Under the moulded base of a 575 V switch, live screw heads hang in open bays, 13.6 mm above an earthed steel floor. I want an insulating layer between base and floor, so that the steel is covered and surface paths to it are longer.

From the base's centre: the base covers 182 x 272 mm. Four standoffs, 7.1 mm in diameter, rise from the floor at 38 mm left and right, 58 mm towards the load end and 78 mm towards the line end. Four rivet heads, 5.3 mm across and 1.8 mm high, lie at 82 mm left and right, 6 and 20 mm towards the line end. The floor is otherwise free of parts for 110 mm to each side and 148 mm to each end, but an outlet for the conductors, 156 mm wide and centred, opens in it from 126 mm towards the line end. The four base screws press the layer down. 2,000 a year.

A flat sheet, larger than the base, does this. I take 204 x 287 mm, so 11 mm shows along each side and 7.5 mm at each end; a path that creeps out under the base's rim must cross that margin before it meets steel. At the line end the sheet reaches 17.5 mm over the outlet, so it covers the outlet's near edge too; the rest of the outlet's steel edge stays bare.

Vulcanised fibre, 1.5 mm thick, insulates, stands clamping under a hard moulding without cracking, and cuts cleanly on a steel-rule die, a cheap tool for this volume.

Eight holes, all 8 mm, keep the die simple. Four fit over the standoffs with 0.45 mm all round and locate the sheet, so it needs no fixing of its own. The other four clear the rivet heads, which would otherwise lift the sheet and rock the base. There only air insulates, at least 11.8 mm of it below the screws.

The part in build123d (millimetres):

```python
"""Under plate. The base's centre is at x = 0, y = 205; y runs towards the line end, and z = 0 is the sheet's underside."""

from build123d import *

HOOK_Y = 218
HOOK_RIVETS = [(82, -7), (82, 7)]
POLE = 76
LINER = (204, 287, 1.5)
BASE_Y = 205
FIXINGS = [(x, y) for y in (147, 283) for x in (-POLE / 2, POLE / 2)]
HOOK_HOLES = [(side * x, HOOK_Y + y) for side in (-1, 1) for x, y in HOOK_RIVETS]
UP = (Align.CENTER, Align.CENTER, Align.MIN)


def holes(d, *places):
    """Through holes in the open part."""
    with Locations(*places):
        Hole(d / 2)


with BuildPart() as plate:
    with Locations((0, BASE_Y)):
        Box(*LINER, align=UP)
    holes(8, *FIXINGS, *HOOK_HOLES)

result = plate.part
```
